Twelve rollers guide the mast of each reach truck, and each needs a part on its end that takes side thrust against a steel rail and keeps the roller on its pin. That makes 1,200 a year. The part bears on the roller's inner ring, which has a 35 mm bore, and is held by a central M8 countersunk screw. It lies in the mouth of the turning outer ring, 56.1 mm in diameter and 8 mm deep. The rail face is 1.5 mm beyond the outer ring's end and should be left with 0.5 mm of play; the part slides along it, greased, at up to 0.09 m/s and with up to 6.4 kN if the mast jams askew.

It's a greased slider on plain steel, so the pad is phosphor bronze, which wears before the rail does. It's a disc turned from bar, with one countersunk hole.

At 54 mm diameter it clears the turning outer ring by 1 mm all round and still covers most of the inner ring's end. A thickness of 9 mm fills the 8 mm mouth and stands 1 mm proud, which leaves the 0.5 mm of play.

The sliding face is 50 mm across inside its chamfer, less the 22 mm countersink: 1,590 mm². At 6.4 kN that's 4 MPa, low for greased bronze.

The screw's head lies 2 mm below the face. The pad can lose its whole 1 mm before the steel ring touches the rail, and the screw still won't scrape. The chamfered rim helps the pad ride over dirt and weld spatter.

CAD program (build123d, mm):

```python
"""Thrust pad."""

from build123d import *

PAD_D = 54
PAD_T = 9
PAD_SINK = 2
CLEAR = {3: 3.4, 4: 4.5, 5: 5.5, 6: 6.6, 8: 9, 10: 11, 12: 13.5, 16: 17.5}


def level(z=0):
    """Sketch plane with axes x, y; it extrudes upward."""
    return Plane.XY.offset(z)


def outline(plane, corners):
    """A closed outline through corners (u, v) or (u, v, radius)."""
    with BuildSketch(plane) as shape:
        Polygon(*[c[:2] for c in corners], align=None)
        for u, v, r in [c for c in corners if c[2:] and c[2]]:
            fillet(shape.vertices().sort_by_distance((u, v, 0))[0], r)
    return shape.sketch


def half_section(profile):
    """The half section of a round piece about z, from (diameter, z) corners."""
    return outline(Plane.XZ, [(p[0] / 2, *p[1:]) for p in profile])


def countersunk(plane, spots, m, depth, below=0):
    """Holes for ISO 10642 heads, sunk from the plane against its normal; the heads lie below the face by so much."""
    with Locations(plane), Locations(*spots):
        CounterSinkHole(CLEAR[m] / 2, 1.12 * m + below, depth, 90)


with BuildPart() as pad:
    revolve(half_section([(0, 0), (PAD_D, 0), (PAD_D, PAD_T - 1), (PAD_D - 4, PAD_T), (0, PAD_T)]))
    countersunk(level(PAD_T), [(0, 0)], 8, PAD_T, PAD_SINK)

result = pad.part
```
